- Spreads the load of one pedestal leg onto a hollow floor rail, under a palletising robot.
- Datum: the rail's outer face, measured inboard.
- Rail: box section 60 wide with 4 mm walls; its top is level.
- Leg: an angle of 8 mm plate, standing from 5 to 93 mm inboard and 72 mm long along the rail. It is welded on all round.
- Load: up to 22 kN, down or up, in an emergency stop.
- Wet floor, hosed daily.
- Needed: 160 a year.

The leg stands mostly between the rail's two walls and overhangs the inner one by 33 mm. Set straight on the rail, it would bend the 4 mm top wall: 22 kN in the middle of a 56 mm span is 308 N m, which on a strip 102 mm long means over 1,100 MPa.

A loose plate 12 mm thick bridges both walls. The same moment gives it 126 MPa, well within stainless 304, which also matches the wet floor and welds to rail and leg.

It is 102 mm square. Across the rail it begins flush with the outer face and ends 9 mm beyond the leg. Along the rail it leaves 15 mm at each end of the leg for the weld. The corners have a 6 mm radius. Laser cutting gives the whole shape in one step, with nothing to machine.

The part in build123d (millimetres):

```python
"""Trestle shoe. The origin is the middle of its underside, on the rail's top and 51 inboard of the rail's outer face; x runs across the rail, and z up."""

import math
from functools import cache
from build123d import *

UP = Location()
TRESTLE_FLANGE = 72
TRESTLE_SHOE = (102, TRESTLE_FLANGE + 30, 12)  # across the rail's whole top, so that a leg bears on both its walls


def outline(points):
    """A face with corners (x, y), or (x, y, radius) where they are rounded."""
    spots, marks = [Vector(*p[:2]) for p in points], []
    for k, (point, here) in enumerate(zip(points, spots)):
        if len(point) == 2:
            marks.append((here, here, None))
            continue
        back, ahead = (spots[k - 1] - here).normalized(), (spots[(k + 1) % len(spots)] - here).normalized()
        half = math.radians(back.get_angle(ahead)) / 2
        reach, crown = point[2] / math.tan(half), point[2] / math.sin(half) - point[2]
        marks.append((here + back * reach, here + ahead * reach, here + (back + ahead).normalized() * crown))
    edges = []
    for (start, end, crown), following in zip(marks, marks[1:] + marks[:1]):
        if crown is not None:
            edges.append(Edge.make_three_point_arc(start, crown, end))
        if (following[0] - end).length > 1e-6:
            edges.append(Edge.make_line(end, following[0]))
    return Face(Wire(edges))


def rectangle(x0, x1, y0, y1, *radius):
    return [(x0, y0, *radius), (x1, y0, *radius), (x1, y1, *radius), (x0, y1, *radius)]


def centred(width, height, *radius):
    return rectangle(-width / 2, width / 2, -height / 2, height / 2, *radius)


def inset(points, wall):
    """The outline of a hollow, for corners that run counter-clockwise."""
    spots, out = [Vector(*p[:2]) for p in points], []
    for k, (point, here) in enumerate(zip(points, spots)):
        a, b = (here - spots[k - 1]).normalized(), (spots[(k + 1) % len(spots)] - here).normalized()
        shift = Vector(-a.Y - b.Y, a.X + b.X) * (wall / (1 + a.dot(b)))
        out.append((here.X + shift.X, here.Y + shift.Y, *(max(r - math.copysign(1, a.cross(b).Z) * wall, 1) for r in point[2:])))
    return out


def slab(points, z0, z1, at=UP, mode=Mode.ADD, draft=0, edge=0):
    """An outline extruded from z0 to z1; it narrows toward z1 by the draft, and its edge there is rounded."""
    start = Pos(0, 0, z0) * outline(points)
    if draft:
        end = Pos(0, 0, z1) * outline(inset(points, abs(z1 - z0) * math.tan(math.radians(draft))))
        solid = Solid.make_loft([start.outer_wire(), end.outer_wire()], ruled=True)
    else:
        solid = Solid.extrude(start, (0, 0, z1 - z0))
    if edge:
        solid = solid.fillet(edge, [e for e in solid.edges() if abs(e.center().Z - z1) < 1e-3])
    add([place * solid for place in several(at)], mode=mode)


def several(at):
    return at if isinstance(at, list) else [at]


@cache
def make_trestle_shoe():
    with BuildPart() as part:
        slab(centred(*TRESTLE_SHOE[:2], 6), 0, TRESTLE_SHOE[2])
    return part.part


result = make_trestle_shoe()
```
